Carry a robot's connector deck above the motor that stands under it.

Datum: x forward from the elbow's axis, y across, z up from the forearm frame.

- Frame: M4 threads at x 48 and 64, y ±40.5. Only x 41.5 to 71.5 is free for feet.
- Motor: x 40.5 to 84.5, y −20 to 29, up to z 95. Its plate and screws reach z 8 elsewhere.
- Deck: flanges 65 mm wide outside, M4 nuts at x 52 and 72, z 166.
- Another motor begins at x 89. Its leads cross toward the deck at z 95 to 120, y ±10.
- Harness in a 22 mm sleeve, axis at x 74, y 0, tied at z 146 (tie 7.6 × 1.8 mm).
- Two snap-in sockets for 2 mm sheet, body 9 × 10.8 mm, reached from behind; one M4 earth stud.
- 80 N sideways at z 240.
- 600 a year.

Two upright sides alone would sway: each would take 40 N over half its 164 mm, 176 MPa where it is 28 mm wide. A web across the front turns them into a channel that carries the side load in its own plane. It starts at z 12, above the motor plate's screws, and fits between the two motors at x 85 to 87.

The part is one 2 mm DC01 blank, laser cut, bent and plated. Its feet turn outward between the plate's ears. A side pull lifts one pair with 80 × 240 / 81 = 237 N, 6.75 mm from the side, or 86 MPa.

The web has a window of 30 × 56 mm for the leads and two slots for the harness tie. A tab bent in from one side holds the two sockets above the motor. The feet's holes begin 1.5 mm from the bend, which would pull them out of round, so they are drilled after bending. The holes for the deck follow, measured from the feet, so the deck fits without setting.

The sides stand 65.5 mm apart inside. At 65 mm, exactly the deck's width, nothing would be left for paint and bending tolerance; the deck's screws draw the sides in.

The model, in CadQuery:

```python
"""Deck stand. A channel round the roll motor: its web takes the deck's side load, and the harness is tied to it.
Heights count from the robot's floor: the forearm frame's top, z 0 in the brief, is at z 412 here.
The holes for the deck are drilled from its feet after bending, so the deck needs no setting"""

import cadquery as cq

CLEARANCE = {3: 3.4, 4: 4.5, 5: 5.5, 6: 6.6, 8: 9}
SNAP_BODY = (9, 10.8)
SNAP_PLAY = 0.1
STUD_HOLE = 4
FRAME_TOP = 412
DECK_T = 2
DECK_HALF = 32.5
STAND_HALF = DECK_HALF + 0.25  # inside; the room is for paint and bending tolerance, and the deck's screws draw the sides in
STAND_X, STAND_TOP, STAND_FOOT, STAND_FOOT_END = (42, 82), 586, 45.5, 70
STAND_FEET = [(x, y) for y in (-40.5, 40.5) for x in (48, 64)]
STAND_SCREWS = [(52, 578), (72, 578)]                                # x and z
TAB_X, TAB_EDGE, TAB_Z, TAB_SOCKETS = 38, 12, (519, 549), [(20, 541), (20, 527)]      # for the plugs of the elbow's and the roll's switch
WEB_X, WEB_Z, WEB_WINDOW = 85, (424, 568), (15, 486, 542, 10)        # the stand's front, open for the lift motor's leads
STAND_STUD, STAND_TIE_Z = (66, 515), 558
WRAP_R = 11
WIDE_TIE_T = 1.8
TIE_SLOT = (2.5, 8.5)

back, front = STAND_X
outside = STAND_HALF + DECK_T
bend_in, bend_out = DECK_T, 2 * DECK_T  # the sheet has an inside radius of one thickness

# sides, each with its foot bent outwards
foot = (
    cq.Workplane("YZ", origin=(back, 0, 0))
    .moveTo(STAND_FOOT, FRAME_TOP)
    .lineTo(STAND_HALF + bend_out, FRAME_TOP)
    .tangentArcPoint((-bend_out, bend_out))
    .lineTo(STAND_HALF, STAND_TOP)
    .lineTo(outside, STAND_TOP)
    .lineTo(outside, FRAME_TOP + DECK_T + bend_in)
    .tangentArcPoint((bend_in, -bend_in))
    .lineTo(STAND_FOOT, FRAME_TOP + DECK_T)
    .close()
    .extrude(STAND_FOOT_END - back)
)
side = cq.Workplane("XY", origin=(back, STAND_HALF, WEB_Z[0])).box(
    front - back, DECK_T, STAND_TOP - WEB_Z[0], centered=False
)
sides = foot.union(side).mirror("XZ", union=True)

# web, bent into both sides
web_height = WEB_Z[1] - WEB_Z[0]
web = (
    cq.Workplane("XY", origin=(front - 1, 0, WEB_Z[0]))
    .box(WEB_X + DECK_T - front + 1, 2 * outside, web_height, centered=(False, True, False))
    .edges("|Z and >X")
    .fillet(bend_out)
)
web_inside = (
    cq.Workplane("XY", origin=(front - 2, 0, WEB_Z[0]))
    .box(WEB_X - front + 2, 2 * STAND_HALF, web_height, centered=(False, True, False))
    .edges("|Z and >X")
    .fillet(bend_in)
)
web = web.cut(web_inside)

half, sill, head, corner = WEB_WINDOW
web_window = (
    cq.Workplane("YZ", origin=(WEB_X, 0, 0))
    .center(0, (sill + head) / 2)
    .rect(2 * half, head - sill)
    .extrude(DECK_T)
    .edges("|X")
    .fillet(corner)
)
tie_slots = (
    cq.Workplane("YZ", origin=(WEB_X, 0, 0))
    .pushPoints([(side * (WRAP_R + WIDE_TIE_T / 2), STAND_TIE_Z) for side in (-1, 1)])
    .rect(*TIE_SLOT)
    .extrude(DECK_T)
)
web = web.cut(web_window).cut(tie_slots)

# tab for the sockets
tab = (
    cq.Workplane("XY", origin=(0, 0, TAB_Z[0]))
    .moveTo(back + 1, outside)
    .lineTo(TAB_X + bend_out, outside)
    .tangentArcPoint((-bend_out, -bend_out))
    .lineTo(TAB_X, TAB_EDGE)
    .lineTo(TAB_X + DECK_T, TAB_EDGE)
    .lineTo(TAB_X + DECK_T, STAND_HALF - bend_in)
    .tangentArcPoint((bend_in, bend_in))
    .lineTo(back + 1, STAND_HALF)
    .close()
    .extrude(TAB_Z[1] - TAB_Z[0])
)
snap_holes = (
    cq.Workplane("YZ", origin=(TAB_X, 0, 0))
    .pushPoints(TAB_SOCKETS)
    .rect(SNAP_BODY[1] + 2 * SNAP_PLAY, SNAP_BODY[0] + 2 * SNAP_PLAY)
    .extrude(DECK_T)
)
tab = tab.cut(snap_holes)

# screw and stud holes
foot_holes = (
    cq.Workplane("XY", origin=(0, 0, FRAME_TOP))
    .pushPoints(STAND_FEET)
    .circle(CLEARANCE[4] / 2)
    .extrude(DECK_T)
)
side_holes = (
    cq.Workplane("XZ")
    .pushPoints(STAND_SCREWS)
    .circle(CLEARANCE[4] / 2)
    .extrude(outside, both=True)
)
stud_hole = (
    cq.Workplane("XZ", origin=(0, -STAND_HALF, 0))
    .pushPoints([STAND_STUD])
    .circle(STUD_HOLE / 2)
    .extrude(DECK_T)
)

result = sides.union(web).union(tab).cut(foot_holes).cut(side_holes).cut(stud_hole)
```
